Where a motor's power lead enters, a plastic cap stands on a flat aluminium face. The joint must hold to IP67 against water and oil, up to 100 °C.

- Datum: the cap's centre on the aluminium face.
- Cap outline: an octagon with corners at (±4.8, ±15) and (±11.25, ±12.7) mm, rounded by 2 mm.
- The cap presses down from 1.1 mm above the face, on a band from 0.8 to 2.0 mm inside that outline.
- Two screws at (±8.6, 0) are open to the outside and must stay outside the seal. Round them the pressing band lies 2.3 to 3.6 mm from the screw's axis.
- At (0, -15) a rubber cable grommet stands on the seal in place of the wall.
- Two things must stay inside the seal: the slot in the face for the lead's cores, from x = -2.6 to 5.0 and y = 8.3 to 12.9 with corners rounded by 2.1 mm, and the earth screw at (-6, 6.9) with its washer of 6.2 mm diameter.
- The two M2 screws are the only clamping force.
- 30,000 a year.

With only two small screws to press it down, the seal needs a narrow contact. It is moulded in NBR for oil, as a closed ring 1.2 mm wide with its top edges rounded to a 0.45 mm bead. The flat foot lies on the aluminium, and the mould parts there, so no flash crosses the bead.

Free height is 1.4 mm in a 1.1 mm space: a squeeze of 0.3/1.4, or 21%.

The ring follows the cap's outline 0.85 mm inside it, which leaves 0.05 mm of play for dropping it in. At each screw it turns inward round a radius of 2.35 mm, so the screw holes stay outside. Where these bays meet the outline the outer corners are rounded by 0.7 mm. The ring runs on unbroken under the cable entry and gives the grommet a continuous foot.

CAD program (CadQuery, mm):

```python
"""Power gasket."""

import math
import cadquery as cq

CAP_R = 2
NOTCH_W = 4.6
SKIRT = 0.8
GASKET_T = 1.4
GASKET_W = 1.2
GASKET_PLAY = 0.05
GASKET_BEAD = 0.45
POWER_W = 22.5
POWER_L = 30
NOSE_W = 9.6
NOSE_L = 2.3
POWER_SCREW_X = 8.6

POWER_SCREWS = [(-POWER_SCREW_X, 0), (POWER_SCREW_X, 0)]


def power_plan(inset):
    x, y = POWER_W / 2, POWER_L / 2
    side = [(NOSE_W / 2, -y), (x, NOSE_L - y), (x, y - NOSE_L), (NOSE_W / 2, y)]
    return (
        cq.Workplane("XY")
        .polyline(side + [(-x, -y) for x, y in side])
        .close()
        .offset2D(-inset, "intersection")
        .extrude(GASKET_T)
        .edges("|Z")
        .fillet(max(CAP_R - inset, 1))
    )


def bays(screws, width):
    """A bay round each of a cap's screws, open to its side."""
    return (
        cq.Workplane("XY")
        .pushPoints([(x + math.copysign(5, x), y) for x, y in screws])
        .slot2D(10 + width, width)
        .extrude(GASKET_T)
    )


def gasket(plan, screws):
    """A ring with a round bead on top, drawn free; the cap's wall squeezes it by a fifth. It runs inside the screws."""
    bay = NOTCH_W + 2 * GASKET_PLAY
    outside = (
        plan(SKIRT + GASKET_PLAY)
        .cut(bays(screws, bay))
        .edges("|Z")
        # the mouths of the bays
        .filter(lambda e: abs(e.Center().x) > POWER_SCREW_X + 1 and abs(e.Center().y) < bay)
        .fillet(0.7)
    )
    inside = plan(SKIRT + GASKET_PLAY + GASKET_W).cut(bays(screws, bay + 2 * GASKET_W))
    return outside.cut(inside).faces(">Z").edges().fillet(GASKET_BEAD)


result = gasket(power_plan, POWER_SCREWS)
```
